Design the 2,000 mm rail that carries one end of a light indoor crane bridge, in cardboard dust; 120 are needed a year. An 8 mm plate runs lengthwise in it on pairs of 44 mm wheels, whose outer faces are 41 apart and whose axis is 29 above the rail's underside, and the plate hangs out below between 19 mm guide rollers; each wheel carries up to 300 N, the whole bridge end 1,120 N, and tipping must be caught. The rail hangs from above by slid-in nuts 25 wide and 8 thick, up to 2 m apart; 10 mm shoulder screws cross it 20 and 1,980 from one end, level with the wheel axis and gripping 53 mm, and each end takes a cover on two M6 screws, 13 either side of the middle and 58 up.

Track, slots and screw ports are the same along the whole length, so this is an extrusion in 6063-T6, sawn, drilled and tapped. The track encloses the wheels against dust: 45 wide, for 2 mm at each side, with its roof 1 mm above them to catch tipping. The treads are 7 thick, and the 20 mm slot between them guides the rollers.

The weakest wall is 3 mm, in the flute above the treads. 300 N at 9.5 mm, spread over 50 mm, gives 38 MPa. For the 2 m span, two 3 mm walls 105 high alone keep bending near 51 MPa and sag under 5 mm.

The sides step in to 53 where the shoulder screws cross. The top T-slot is 26 wide inside for the nuts. Two 5 mm ports run the full length and are only tapped M6 at the ends. Each side also has an 8 mm T-slot.

The model, in FreeCAD:

```python
"""Runway rail."""

import FreeCAD as App
import Part
from FreeCAD import Vector

RIGHT = Vector(1, 0, 0)
LEFT = Vector(-1, 0, 0)
BACK = Vector(0, 1, 0)
SIDES = (-1, 1)

RAIL_W, RAIL_H, RAIL_CORNER = 64, 105, 0.6
RAIL_SLOT = 20
TREAD = 7
TRACK_W = 45
TRACK_TOP = 52
RAIL_WEB = 4
PANEL_W, PANEL_LOW, PANEL_HIGH = 53, 20, 79
BAND_H = 10
FLUTE_W = 51
FLUTE_TOP = 17
RIB_W = 60
SIDE_SLOT = 8
SIDE_SLOT_Z = 92
SIDE_LIP = 3
SIDE_ROOM = 16
SIDE_FLOOR = 18
TOP_SLOT, TOP_LIP, TOP_ROOM = 11, 6, 26
SLOT_FLOOR = SIDE_SLOT_Z - SIDE_ROOM / 2
PORT_Y = 13
PORT_Z = 58
PORT_D = 5
PORT_BOSS = 11
PORT_TAP, PORT_TAP_DEPTH = 6, 16
RUNWAY_FROM = -1570
RUNWAY_L = 2000
RUNWAY_STOPS = (-1550, 410)
STOP_BOLT_D = 10
STOP_BOLT_HOLE = STOP_BOLT_D + 0.2
WHEEL_D = 44
AXLE_Z = TREAD + WHEEL_D / 2


def outline(points, radius):
    """A face across the rail through square corners (y, z), all rounded to radius."""
    spots = [Vector(0, y, z) for y, z in points]
    corners = []
    for k, spot in enumerate(spots):
        start = spot + (spots[k - 1] - spot).normalize() * radius
        end = spot + (spots[(k + 1) % len(spots)] - spot).normalize() * radius
        center = start + end - spot
        middle = center + (spot - center).normalize() * radius
        corners.append((start, middle, end))
    edges = []
    for k, (start, middle, end) in enumerate(corners):
        edges.append(Part.LineSegment(corners[k - 1][2], start).toShape())
        edges.append(Part.Arc(start, middle, end).toShape())
    return Part.Face(Part.Wire(edges))


def mirrored(half):
    """A whole outline from its right half."""
    return [*half, *[(-y, z) for y, z in reversed(half)]]


def rail_profile():
    w, slot_low, slot_high = RAIL_W / 2, SIDE_SLOT_Z - SIDE_SLOT / 2, SIDE_SLOT_Z + SIDE_SLOT / 2
    lip, room_top = w - SIDE_LIP, SLOT_FLOOR + SIDE_ROOM
    half = [(TRACK_W / 2, TRACK_TOP), (TRACK_W / 2, TREAD), (RAIL_SLOT / 2, TREAD), (RAIL_SLOT / 2, 0), (w, 0), (w, BAND_H),
            (FLUTE_W / 2, BAND_H), (FLUTE_W / 2, FLUTE_TOP), (RIB_W / 2, FLUTE_TOP), (RIB_W / 2, PANEL_LOW), (PANEL_W / 2, PANEL_LOW),
            (PANEL_W / 2, PANEL_HIGH), (w, PANEL_HIGH), (w, slot_low), (lip, slot_low), (lip, SLOT_FLOOR), (SIDE_FLOOR, SLOT_FLOOR),
            (SIDE_FLOOR, room_top), (lip, room_top), (lip, slot_high), (w, slot_high), (w, RAIL_H), (TOP_SLOT / 2, RAIL_H),
            (TOP_SLOT / 2, RAIL_H - TOP_LIP), (TOP_ROOM / 2, RAIL_H - TOP_LIP), (TOP_ROOM / 2, SLOT_FLOOR)]
    return outline(mirrored(half), RAIL_CORNER)


def room_profile():
    low, high = TRACK_TOP + RAIL_WEB, SLOT_FLOOR - RAIL_WEB
    return outline(mirrored([(TRACK_W / 2, low), (TRACK_W / 2, high)]), RAIL_CORNER)


length = RUNWAY_L
stops = [y - RUNWAY_FROM for y in RUNWAY_STOPS]

rail = rail_profile().extrude(RIGHT * length)
rail = rail.cut(room_profile().extrude(RIGHT * length))

bosses = [Part.makeCylinder(PORT_BOSS / 2, length, Vector(0, s * PORT_Y, PORT_Z), RIGHT) for s in SIDES]
rail = rail.multiFuse(bosses).removeSplitter()

holes = []
for s in SIDES:
    holes.append(Part.makeCylinder(PORT_D / 2, length + 2, Vector(-1, s * PORT_Y, PORT_Z), RIGHT))
for hole in holes:
    rail = rail.cut(hole)

# The ports are tapped at both ends
for s in SIDES:
    rail = rail.cut(Part.makeCylinder(PORT_TAP / 2, PORT_TAP_DEPTH + 1, Vector(-1, s * PORT_Y, PORT_Z), RIGHT))
    rail = rail.cut(Part.makeCylinder(PORT_TAP / 2, PORT_TAP_DEPTH + 1, Vector(length + 1, s * PORT_Y, PORT_Z), LEFT))

for x in stops:
    rail = rail.cut(Part.makeCylinder(STOP_BOLT_HOLE / 2, PANEL_W + 2, Vector(x, -PANEL_W / 2 - 1, AXLE_Z), BACK))

result = rail.removeSplitter()
Part.show(result)
```
